- Two legs of a folding sign turn on a common 4 mm pin at their tops. This part joins one leg to the pin; the opposite leg needs one too. 80,000 a year in all.
- Datum: the pin's axis, 4 mm off the leg's flat face and 1.5 mm above its sawn end.
- Leg: square tube 22.2 mm wide, with 4.1 mm holes on its centreline 21 and 39 mm below the axis, for 4 mm blind rivets. Their heads are 8.4 mm across and 1.7 mm high.
- Both legs' parts share 22 mm of the pin's length.
- Folded, the legs' faces lie 8 mm apart at the pin and meet at their lower ends, 1,133 mm below it.
- Loads at the pin: 70 N toward the leg when somebody leans on the sign, 98 N away from it when a foot is kicked.
- Outdoors, in rain.

The kick decides the thickness, because it peels the part off the leg. The weakest section is at the first rivet's hole, 21 mm from the pin, where the moment is 98 x 21 = 2,060 N mm. A leaf 22 mm wide and 1.9 mm thick sees about 190 MPa there, and S235 mild steel yields at 235.

One pressing serves both legs. Its knuckle takes 10.6 mm of the width, and the rest is notched back 4.6 mm to clear the other leaf's 4 mm knuckle radius. Turned round, two leaves interleave with 0.8 mm between them.

The strip is pierced, notched and curled through 290 degrees in a progressive die, then zinc plated. The curl's inside radius of 2.1 mm is more than one thickness and gives the pin 0.2 mm of play. With the leaf flat on the leg, the opposing rivet heads stay about 0.5 mm apart when the sign is folded.

The model, in CadQuery:

```python
"""Hinge leaf."""

import cadquery as cq

LEAF_W, LEAF_L, LEAF_T, LEAF_HOLES = 22, 47, 1.9, (21, 39)
CURL_R = 2.1
CURL_ANGLE = 290
KNUCKLE_PLAY = 0.8
LEAF_NOTCH = 4.6
RIVET_D = 4
RIVET_PLAY = 0.1

leaf = cq.Workplane("XY", origin=(0, -LEAF_L, CURL_R)).box(
    LEAF_W, LEAF_L, LEAF_T, centered=(True, False, False)
)

# room for the other leaf's knuckle
notch = cq.Workplane(
    "XY", origin=(KNUCKLE_PLAY / 2 - LEAF_W, -LEAF_NOTCH, CURL_R)
).box(LEAF_W, LEAF_NOTCH, LEAF_T, centered=False)

curl = (
    cq.Workplane("XZ")
    .moveTo(KNUCKLE_PLAY / 2, CURL_R)
    .lineTo(LEAF_W / 2, CURL_R)
    .lineTo(LEAF_W / 2, CURL_R + LEAF_T)
    .lineTo(KNUCKLE_PLAY / 2, CURL_R + LEAF_T)
    .close()
    .revolve(CURL_ANGLE, (0, 0, 0), (-1, 0, 0))
)

result = (
    leaf.cut(notch)
    .faces(">Z")
    .workplane(origin=(0, 0, 0))
    .pushPoints([(0, -y) for y in LEAF_HOLES])
    .hole(RIVET_D + RIVET_PLAY)
    .union(curl)
)
```
